At the blind end of a twin-cylinder actuator, air arriving on each side has to reach the opposite cylinder. The cover there does this and closes both bores. Positions are (x, z) in mm from the middle of the joint face's lower edge. The body's end is 65 wide and 37 high.

- Air arrives from 3.2 passages at (±23, 28); the bores are 18 wide at (±15, 16). The two ways must stay apart at 1 MPa.
- A 1.5 mm rubber gasket, in a 1.2 recess in the body, seals round the bores and covers the joint between them. Its 5.5 holes at (±22.5, 28) join the passages to the cover.
- Four M4 button screws at (±10.5, 29.5) and (±25.5, 4.5).
- A steel plate 3 mm thick closes the top, level with z 37, on M2 × 8 screws at x ±24.5. Oval seals of 1.5 mm cord are available under it.
- 4 mm round switches slide in past the cover at (±30, 23) and (±30, 11).
- No outside pipes; thickness up to 13 mm.
- Needed: 40,000 a year, at low cost.

Two ways that cross can't share one height in the joint face, and the upper screws stand between each passage and the middle. So I take the air over the screws. Each way enters at x ±21, rises to the top, runs under the plate inside an oval seal and drops near the middle.

The drops come out at z 23 and z 11. From there, grooves 1.5 mm deep lead to the opposite bores without meeting.

Die-cast A380 forms nearly all of this with the die and one slide from above. Of the air ways only the lower drop is drilled, at 2.2 mm, so there are no cross holes to plug. This hole starts at z 23, just above the rounding of the drop's foot; from the foot itself, z 22.5, it would leave a lip there with only about 2 mm² open, of the hole's 3.8. Besides this, the joint face is milled, the screw holes are drilled out to 4.5 mm and the plate's pilot holes are drilled at 1.8 mm. The castings are impregnated and nickel plated.

The seal seats are 1.2 mm deep, which squeezes the cord by a fifth. Inside the cord about 2.6 × 1.2 mm is left for air, the narrowest place. The switch grooves are cast wider than 4 mm so that switches slide through. The cover is 10 mm thick.

CAD program (CadQuery, mm):

```python
"""Far cover. The origin is the middle of the outer face's lower edge; the joint face is at y = 10."""

from math import radians, tan
import cadquery as cq

WIDTH = 65
HEIGHT = 37
FAR_COVER_T = 10
EDGE = 0.8
DRILL_POINT = 140
BORE_X = 15
BORE_Z = 16
GROOVE_D, GROOVE_SLOT, GROOVE_X, GROOVE_ZS = 4.2, 3.2, 30, (23, 11)  # C-slots for 4 mm round cylinder switches
GROOVE_PLAY = 0.6  # wider than the C-slots themselves, as the switches slide in through the cover
M4_CLEAR = 4.5
OUTSIDE_DRAFT, GROOVE_DRAFT, PIN_DRAFT, POCKET_DRAFT = 1, 1.5, 2, 3
CAST_STOCK, CAST_CORNER, TIP_CORNER = 0.5, 0.8, 0.5
PORT_Z = 28
LOWER_SCREW = (25.5, 4.5)
FAR_UPPER_SCREW = (10.5, 29.5)
FAR_SEAT_D, FAR_SEAT_DEPTH = 8.6, 2.4  # for ISO 7380 M4
CORED_SCREW_D = 4
CORE_WEB = 1
POCKET_FLOOR = 3.5
FOOT_POCKET = (18, 4)
FOOT_POCKET_Z = 4.5
CHAMBER_POCKET_D, FAR_PINS = 16, ((-29, 30.5), (1, 17), (29, 30.5))
CHANNEL_W = 3
WAY_D, WAY_DEPTH, INLET_X, CROSSING_DEPTH = 3.4, 5, 21, 1.5  # air ways in the far cover's joint face
RISER_XS, RISER_FOOT, DROP_XS, DROP_FOOT, DROP_D = (15.5, 19.5), 26.5, (3.5, 5.5), 22.5, 2.2  # the deep ends of the channels under the far plate
OUTLETS = ((DROP_XS[0], GROOVE_ZS[0]), (-2.5, GROOVE_ZS[1]))  # at two heights, so that the crossings pass each other
CHANNEL_Y = 6.2
LOWER_DROP = (-DROP_XS[0], CHANNEL_Y, DROP_FOOT + TIP_CORNER)  # drilled on down to the lower outlet, from above the foot's rounding, so that no lip is left
SEAL_SEAT_W = 5.6
PLATE_RIM = 1.2
FAR_PLATE_T = 3  # steel: 1 MPa in both channels and the seals' squeeze, 280 N, lift it 0.11 at most against 0.3 of squeeze
FAR_COVER_TOP = HEIGHT - FAR_PLATE_T
PLATE_SCREW_X = 24.5
FAR_PLATE_SCREW = (2, 0.4, 8, 1.8)
PILOT_CLEAR = 0.5
RECESS_DEPTH = 1.2
SIDES = (-1, 1)
PARTING_Y = FAR_COVER_T + CAST_STOCK


def both_sides(x, z):
    return [(side * x, z) for side in SIDES]


BORES = both_sides(BORE_X, BORE_Z)
GROOVES = [at for z in GROOVE_ZS for at in both_sides(GROOVE_X, z)]
FAR_SCREWS = both_sides(*FAR_UPPER_SCREW) + both_sides(*LOWER_SCREW)


def parting():
    """A workplane on the casting's rear face, facing the front."""
    return cq.Workplane("XZ", origin=(0, PARTING_Y, 0))


def core(sketch, depth):
    """A pocket shape that draws out of the die: it narrows towards the front, and its tip is rounded."""
    return sketch.extrude(depth, taper=POCKET_DRAFT).faces("<Y").edges().fillet(CAST_CORNER)


def point_length(d):
    return d / 2 / tan(radians(DRILL_POINT / 2))


def plate_rebate():
    """The room between the cover's two rims."""
    foot, rise = WIDTH / 2 - PLATE_RIM, HEIGHT - FAR_COVER_TOP
    head = foot + rise * tan(radians(POCKET_DRAFT))
    return (
        parting()
        .polyline([*both_sides(foot, FAR_COVER_TOP), *both_sides(head, HEIGHT)[::-1]])
        .close()
        .extrude(FAR_COVER_T + 2 * CAST_STOCK)
    )


def cover_casting():
    """The casting's basic shape: the body's outline with draft, the switch grooves, the plate's rebate, cored screw holes and a pocket in the foot."""
    outline = cq.Sketch().rect(WIDTH, HEIGHT).vertices().chamfer(EDGE)
    casting = (
        cq.Workplane("XZ", origin=(0, PARTING_Y, HEIGHT / 2))
        .placeSketch(outline)
        .extrude(PARTING_Y, taper=OUTSIDE_DRAFT)
    )

    play = GROOVE_PLAY + 2 * PARTING_Y * tan(radians(GROOVE_DRAFT))
    rounds = cq.Workplane("XZ").pushPoints(GROOVES).circle((GROOVE_D + play) / 2)
    mouths = (
        cq.Workplane("XZ")
        .pushPoints([at for z in GROOVE_ZS for at in both_sides(WIDTH / 2, z)])
        .rect(WIDTH - 2 * GROOVE_X, GROOVE_SLOT + play)
    )
    for groove in (rounds, mouths):
        casting = casting.cut(groove.extrude(-PARTING_Y, taper=GROOVE_DRAFT))

    screws = parting().pushPoints(FAR_SCREWS).circle(CORED_SCREW_D / 2)
    foot_pocket = parting().center(0, FOOT_POCKET_Z).slot2D(*FOOT_POCKET)
    return (
        casting.cut(plate_rebate())
        .cut(core(screws, PARTING_Y - FAR_SEAT_DEPTH - CORE_WEB))
        .cut(core(foot_pocket, PARTING_Y - POCKET_FLOOR))
    )


def air_channels():
    """Two channels under the far plate, each inside its seal's seat: up a riser, over the cover's screw, and down a drop."""
    floor = FAR_COVER_TOP - RECESS_DEPTH
    return [
        cq.Workplane("XY", origin=(0, 0, top))
        .pushPoints(both_sides((xs[0] + xs[1]) / 2, CHANNEL_Y))
        .slot2D(xs[1] - xs[0] + width, width)
        .extrude(foot - top, taper=PIN_DRAFT)
        .faces("<Z")
        .edges()
        .fillet(TIP_CORNER)
        for xs, width, top, foot in (
            ((DROP_XS[0], RISER_XS[1]), SEAL_SEAT_W, FAR_COVER_TOP, floor),
            (RISER_XS, CHANNEL_W, floor, RISER_FOOT),
            (DROP_XS, CHANNEL_W, floor, DROP_FOOT),
        )
    ]


def far_cover_casting():
    """With stock on the joint face."""
    casting = cover_casting()

    # Screw seats that run out to the cover's edge
    for (x, z), edge_z in ((FAR_UPPER_SCREW, HEIGHT), (LOWER_SCREW, 0)):
        seats = (
            cq.Workplane("XZ")
            .pushPoints(both_sides(x, (z + edge_z) / 2))
            .slot2D(abs(edge_z - z) + FAR_SEAT_D, FAR_SEAT_D, 90)
            .extrude(-FAR_SEAT_DEPTH, taper=POCKET_DRAFT)
        )
        casting = casting.cut(seats)

    for places, d in ((BORES, CHAMBER_POCKET_D), (FAR_PINS, WAY_D)):
        casting = casting.cut(core(parting().pushPoints(places).circle(d / 2), PARTING_Y - POCKET_FLOOR))

    # From each passage the air enters its channel, comes out in the middle, and follows a crossing to the opposite bore
    for channel in air_channels():
        casting = casting.cut(channel)
    ways = (
        parting()
        .pushPoints([*both_sides(INLET_X, PORT_Z), *OUTLETS])
        .circle(WAY_D / 2)
        .extrude(CAST_STOCK + WAY_DEPTH, taper=POCKET_DRAFT)
    )
    casting = casting.cut(ways)
    for side, (x, z) in zip(SIDES, OUTLETS):
        bore_x = side * BORE_X
        crossing = parting().center((x + bore_x) / 2, z).slot2D(abs(bore_x - x) + CHANNEL_W, CHANNEL_W)
        casting = casting.cut(core(crossing, CAST_STOCK + CROSSING_DEPTH))
    return casting


# The joint face is machined flat
stock = (
    cq.Workplane("XZ", origin=(0, FAR_COVER_T, HEIGHT / 2))
    .rect(2 * WIDTH, 2 * HEIGHT)
    .extrude(-2 * CAST_STOCK)
)
cover = far_cover_casting().cut(stock)

cover = cover.copyWorkplane(cq.Workplane("XZ")).pushPoints(FAR_SCREWS).hole(M4_CLEAR)

drop_depth = LOWER_DROP[2] - OUTLETS[1][1]
lower_drop = (
    cq.Workplane("XZ", origin=LOWER_DROP)
    .polyline([(0, 0), (DROP_D / 2, 0), (DROP_D / 2, -drop_depth), (0, -drop_depth - point_length(DROP_D))])
    .close()
    .revolve(360, (0, 0, 0), (0, 1, 0))
)
cover = cover.cut(lower_drop)

_, _, screw_length, pilot_d = FAR_PLATE_SCREW
cover = (
    cover.copyWorkplane(cq.Workplane("XY", origin=(0, 0, HEIGHT)))
    .pushPoints(both_sides(PLATE_SCREW_X, FAR_COVER_T / 2))
    .hole(pilot_d, screw_length + PILOT_CLEAR)
)

result = cover
```
